A longboard rolls on four of these treads, over paving joints and small stones. Datum: the wheel's centre plane and axis.

- Each is fixed for good to a hard plastic core 24 mm wide and 27 mm across, with a central web 44 mm across and 2.4 mm thick. The web has eight 4 mm holes on a 35 mm circle.
- On the outer side, a nut and axle end reach 22 mm from the datum. A 1/2 in socket must get onto the nut.
- On the inner side, the end of the axle's arm, up to 23 mm across, comes within 13 mm of the datum.
- Stay within 78 mm diameter and 55 mm width, to clear the deck in turns.
- Load: 500 N, and 750 N at times.
- It should grip when leaning and roll quietly. Rain, -10 to 50 °C.
- 200,000 a year.

Grip and quiet running call for a soft, tough tread: polyurethane rubber, poured as a weighed charge and cured round the core in a shut mould. The liquid runs through the web's eight holes, so the tread is keyed to the core as well as bonded.

The wheel is 70 mm across, large enough to ride over joints, and 51 mm wide. That leaves 13 mm of rubber outside the web to soften the ride. The lips are rounded to 3 mm, so they slip over edges instead of catching, and leave a flat tread 45 mm wide.

Both faces are dished 13.5 mm deep, down to the core's ends. On one side the dish shelters the nut and axle tip, which stay 3.5 mm inside the face, and admits a socket. On the other it clears the arm. The dishes open from 38 mm at the floor to 58 mm at the face, so the mould halves pull straight out.

CAD program (FreeCAD, mm):

```python
"""Wheel."""

import FreeCAD as App
import Part
from FreeCAD import Vector

BEARING_W = 7
SPACER_L = 10
WHEEL_D, WHEEL_W, LIP_R = 70, 51, 3
DISH_RIM, DISH_MOUTH, DISH_FLOOR = 57, 49, 38
CORE_D = 27
WEB_D, WEB_T, KEY_D, KEY_CIRCLE, KEYS = 44, 2.4, 4, 35, 8  # pierced web that keys the urethane
CORE_W = SPACER_L + 2 * BEARING_W


def of_radius(radius):
    """A filter for the circular edges of this radius."""
    return lambda edge: isinstance(edge.Curve, Part.Circle) and abs(edge.Curve.Radius - radius) < 1e-4


def both_ends(half):
    return [(r, -z) for r, z in half] + half[::-1]


half = [(WEB_D / 2, WEB_T / 2), (CORE_D / 2, WEB_T / 2), (CORE_D / 2 - 0.2, CORE_W / 2),
        (DISH_FLOOR / 2, CORE_W / 2), (DISH_MOUTH / 2, WHEEL_W / 2 - 2), (DISH_RIM / 2, WHEEL_W / 2 - 0.8),
        (DISH_RIM / 2 + 0.5, WHEEL_W / 2), (WHEEL_D / 2, WHEEL_W / 2)]
points = [Vector(r, 0, z) for r, z in both_ends(half)]
profile = Part.Face(Part.makePolygon(points + points[:1]))
wheel = profile.revolve(Vector(0, 0, 0), Vector(0, 0, 1), 360)
for edge_radius, fillet in [(CORE_D / 2, 0.6), (DISH_FLOOR / 2, 4), (DISH_MOUTH / 2, 2), (WHEEL_D / 2, LIP_R)]:
    wheel = wheel.makeFillet(fillet, list(filter(of_radius(edge_radius), wheel.Edges)))

key = Part.makeCylinder(KEY_D / 2, 2 * WEB_T, Vector(KEY_CIRCLE / 2, 0, -WEB_T))
keys = [key.rotated(Vector(0, 0, 0), Vector(0, 0, 1), i * 360 / KEYS) for i in range(KEYS)]
wheel = wheel.fuse(keys)

result = wheel
Part.show(result)
```
